The handle of an indoor switch can be padlocked off. This part turns with the handle and holds the shackle against a fixed bracket. Heights are from the hub's top face; distances run from the pivot toward the handle's short end.

- Hub, below: 34 mm across, with M5 threads 11 mm either side of the pivot, across the handle.
- Handle channel, on top: held by the same two bolts. Its near leg stands 19 mm out and has one 12 mm hole, in line with one of the bracket's two, that lets the shackle through into the channel.
- Fixed bracket: its inner face is 35 mm out when the handle is off. It has two shackle holes, 9 mm either side of the centreline and 14.25 mm up. The part must swing 45° past it without touching.
- Handle bar: 30.5 mm up.

The shackle is 8 mm thick. Someone may pull the locked handle with 150 N at 135 mm from the pivot. We need 3,000 a year.

The shackle needs an upright plate between the channel's leg and the bracket, and the bolts need a flat one under the channel. One right-angle bend gives both. It is laser-cut from 2 mm S355, bent and zinc plated.

The upright stands 22 to 24 mm from the pivot, 3 mm clear of the leg. At 42 mm wide, its outer corners swing at 31.9 mm, which leaves about 3 mm to the bracket. It is 27 mm high and passes 3.5 mm under the handle bar. Its top corners are rounded to 4 mm.

Two 9 mm holes line up with the bracket's and give an 8 mm shackle 1 mm of play. They start 5.75 mm above the bend, so they can be cut in the flat and stay round.

A pull on the locked handle presses the shackle sideways with about 150 × 135 / 23 = 880 N. On 2 mm of plate that is 880 / (8 × 2) = 55 MPa.

CAD program (CadQuery, mm):

```python
"""Lock plate."""

import cadquery as cq

SHEET = 1.5
PLATE = 2
PLAY = 0.25
M5_HOLE = 5.5
MID = 160
HEIGHT = 278
HIGH = MID + HEIGHT / 2
TOP = HIGH + SHEET
HUB_T = 5
HUB_BOLT = 11
HUB_BOLTS = [(0, -HUB_BOLT), (0, HUB_BOLT)]
HUB_TOP = TOP + PLAY + HUB_T
CHANNEL_W = 42
SHACKLE = 9
SHACKLE_Y = 9
SHACKLE_Z = 320

BACK = -24
FRONT = 17
LUG_TOP = 27

# Angle, with an inside bend radius of one thickness
plate = (
    cq.Workplane("XZ")
    .polyline([
        (BACK, LUG_TOP),
        (BACK, 0),
        (FRONT, 0),
        (FRONT, PLATE),
        (BACK + PLATE, PLATE),
        (BACK + PLATE, LUG_TOP),
    ])
    .close()
    .extrude(CHANNEL_W / 2, both=True)
)
plate = plate.edges("|Y and <X and <Z").fillet(2 * PLATE)
plate = plate.edges(cq.selectors.NearestToPointSelector((BACK + PLATE, 0, PLATE))).fillet(PLATE)

# Upper corners of the lug
plate = plate.faces(">Z").edges("|X").fillet(4)

hub_holes = cq.Workplane("XY").pushPoints(HUB_BOLTS).circle(M5_HOLE / 2).extrude(PLATE)
shackle_holes = (
    cq.Workplane("YZ", origin=(BACK, 0, SHACKLE_Z - HUB_TOP))
    .pushPoints([(-SHACKLE_Y, 0), (SHACKLE_Y, 0)])
    .circle(SHACKLE / 2)
    .extrude(PLATE)
)

result = plate.cut(hub_holes).cut(shackle_holes)
```
